Each wheel of a massage robot is driven through a slip clutch, so that a held wheel harms neither fingers nor gears. This part is the driving half. It turns at about 17 rpm, both ways, on a fixed 2 mm steel pin, between a seat at height 0 and a cover at 3.7 mm. An idler with 34 teeth of module 0.5 drives it one to one from 17.0 mm away, its teeth lying between 1.2 and 3.2 mm. The driven half is an acetal plate between 1.2 and 3.4 mm high, with four sprung noses of 0.7 mm radius that reach 6.68 mm from the axis at 0, 30, 180 and 210 degrees; the arms behind them lie within 6.2 mm. It should let go at about 65 mN m, greased. We need 80,000 a year.

The clutch fits inside the gear, so it takes no extra height. One to one means 34 teeth, and their 7.9 mm root radius leaves room for a pocket of 6.4 mm radius around the spring arms.

The pocket's wall has twelve shallow vees, 30 degrees apart, so all four noses drop in together. Each vee is 0.28 mm deep with equal flanks, so slipping feels the same both ways. They stand at 20.4 degrees to the tangent at the vee's middle, and climb from the round wall at 16.5 degrees on average. Behind a vee there is still 1.2 mm of ring under the teeth.

At 65 mN m the tooth load is 65 / 8.5 = 7.6 N. On the idler's 2 mm face, with a form factor of 0.37, that is about 21 MPa, comfortable for acetal. The noses are acetal too, a pair that squeaks and wears when dry, so the pocket must be greased at assembly. The gear is 3.2 mm thick in all, with a 1 mm floor bored 2.1 mm for the pin. It is injection moulded, and the gate sits on the rim between two vees.

The model, in build123d:

```python
"""Output gear. z = 0 is its underside, which runs 0.2 mm above the seat (the brief's height 0)."""

import functools
import math
from build123d import *

DRAFT = 0.6
MODULE, WHEEL_TEETH, PINION_TEETH, PINION_SHIFT, BACKLASH = 0.5, 34, 9, 0.3, 0.1  # the backlash comes off the wheels
AXLE_PIN_D = 2.0
PIN_RUN = 0.1
CLUTCH_R = 6.4
DETENTS = 12
DETENT_DEPTH = 0.28
DETENT_FLANK = 16.5
OUTPUT_W = 3.2


def polar(r, degrees, centre=(0, 0)):
    return centre[0] + r * math.cos(math.radians(degrees)), centre[1] + r * math.sin(math.radians(degrees))


UP = (Align.CENTER, Align.CENTER, Align.MIN)


def boss(at, d, root, tip, draft=1.0, mode=Mode.ADD):
    """A round boss or hole along z, d across at its tip and wider by the draft toward its root."""
    wide = d / 2 + abs(tip - root) * math.tan(math.radians(draft))
    with Locations((*at, min(root, tip))):
        if draft:
            Cone(*((wide, d / 2) if tip > root else (d / 2, wide)), abs(tip - root), align=UP, mode=mode)
        else:
            Cylinder(d / 2, abs(tip - root), align=UP, mode=mode)


def hole(at, d, mouth, end, lead=0.0):
    """A cored hole along z, with a lead-in at its mouth."""
    way = math.copysign(1, end - mouth)
    boss(at, d, mouth, end, 0, Mode.SUBTRACT)
    if lead:
        boss(at, d - 0.2, mouth, mouth + way * (lead + 0.1), 45, Mode.SUBTRACT)


def drafted(outline, root, tip, draft=DRAFT, mode=Mode.ADD, radius=0.0):
    """Extrudes an outline from the level root to the level tip, narrowing by the draft; the radius rounds the tip's edges."""
    with BuildPart() as upright:
        extrude(outline, amount=abs(tip - root), taper=draft)
        if radius:
            fillet(upright.faces().sort_by(Axis.Z)[-1].edges(), radius)
    solid = upright.part if tip > root else upright.part.mirror(Plane.XY)
    add(solid.translate((0, 0, root)), mode=mode)


@functools.cache
def teeth(count, shift=0.0):
    """A spur gear's outline, 20 degrees pressure angle, with a tooth on +x."""
    pitch, pressure = MODULE * count / 2, math.radians(20)
    base, root, tip = pitch * math.cos(pressure), pitch - MODULE * (1.25 - shift), pitch + MODULE * (1 + shift)
    involute = lambda a: math.tan(a) - a
    thick = MODULE * (math.pi / 2 + 2 * shift * math.tan(pressure)) - (0 if shift else BACKLASH)
    half = lambda r: math.degrees(thick / 2 / pitch + involute(pressure) - involute(math.acos(min(base / r, 1))))
    foot = root if base - root < 0.2 else base
    with BuildSketch() as outline:
        with BuildLine():
            for k in range(count):
                a = k * 360 / count
                for s in (-1, 1):
                    ThreePointArc(*[polar(r, a + s * half(r)) for r in (foot, foot + 0.45 * (tip - foot), tip)])
                    if foot > root:
                        Line(polar(root, a + s * half(root)), polar(foot, a + s * half(foot)))
                Line(polar(tip, a - half(tip)), polar(tip, a + half(tip)))
                Line(polar(root, a + half(root)), polar(root, a + 360 / count - half(root)))
        make_face()
    return outline.sketch


def toothed(count, bottom, top):
    drafted(teeth(count, PINION_SHIFT if count == PINION_TEETH else 0.0), bottom, top, 0)


def detent_ring():
    """The pocket of a slip clutch, with shallow vees all round."""
    deepest = CLUTCH_R + DETENT_DEPTH
    half = math.degrees(DETENT_DEPTH / math.tan(math.radians(DETENT_FLANK)) / CLUTCH_R)
    with BuildSketch() as pocket:
        Circle(CLUTCH_R)
        with PolarLocations(0, DETENTS):
            Polygon((0, 0), polar(CLUTCH_R, -half), (deepest, 0), polar(CLUTCH_R, half), align=None)
    return pocket.sketch


with BuildPart() as gear:
    toothed(WHEEL_TEETH, 0, OUTPUT_W)
    drafted(detent_ring(), 1, OUTPUT_W, 0, Mode.SUBTRACT)
    hole((0, 0), AXLE_PIN_D + PIN_RUN, 0, 1, 0.2)

result = gear.part
```
